- Keeps water that gets into a prosthetic foot's bolt access from reaching an aluminium load washer and the bolt's shank.
- Datum: the load washer's lower face, on the bolt's axis.
- Bolt head: 16 mm across, reaching 10 mm down from the datum, with a hexagon socket in its end that must stay free.
- Round it: a rubber lining with a bore of 25 mm at the datum, widening downward by 0.5° a side.
- The bolt's clamp force must not pass through this part.
- Fitted after the bolt is tight, from below, by hand; a fitter pulls it out for service.
- Fresh, pool and sea water; no movement.
- 4,000 a year, at very low cost.

The seal has to close a ring-shaped gap of (25 − 16) / 2 = 4.5 mm, after the bolt is tight. A flat ring pushed over the head does it, and stays out of the clamp, where rubber would creep and slacken the bolt.

EPDM stands up to pool and sea water for years. The ring is 26 mm outside and 15 mm inside, so its 5.5 mm width is squeezed by 1 mm, or 18%. It is 1 mm oversize at the lining and 1 mm undersize on the head, so it seals on both and holds itself in place.

At 5 mm thick it covers half the head's height and leaves the socket clear. The shape has no lip or taper, so a steel-rule die cuts hole and rim from strip in one stroke, with no mould to pay for.

The part in build123d (millimetres):

```python
"""Sealing washer, drawn up from its lower face; the load washer's lower face, the datum, is at z = 5."""

from build123d import *

SEAL_D, SEAL_HOLE_D, SEAL_THICKNESS = 26, 15, 5

with BuildPart() as seal:
    with BuildSketch():
        Circle(SEAL_D / 2)
        Circle(SEAL_HOLE_D / 2, mode=Mode.SUBTRACT)
    extrude(amount=SEAL_THICKNESS)

result = seal.part
```
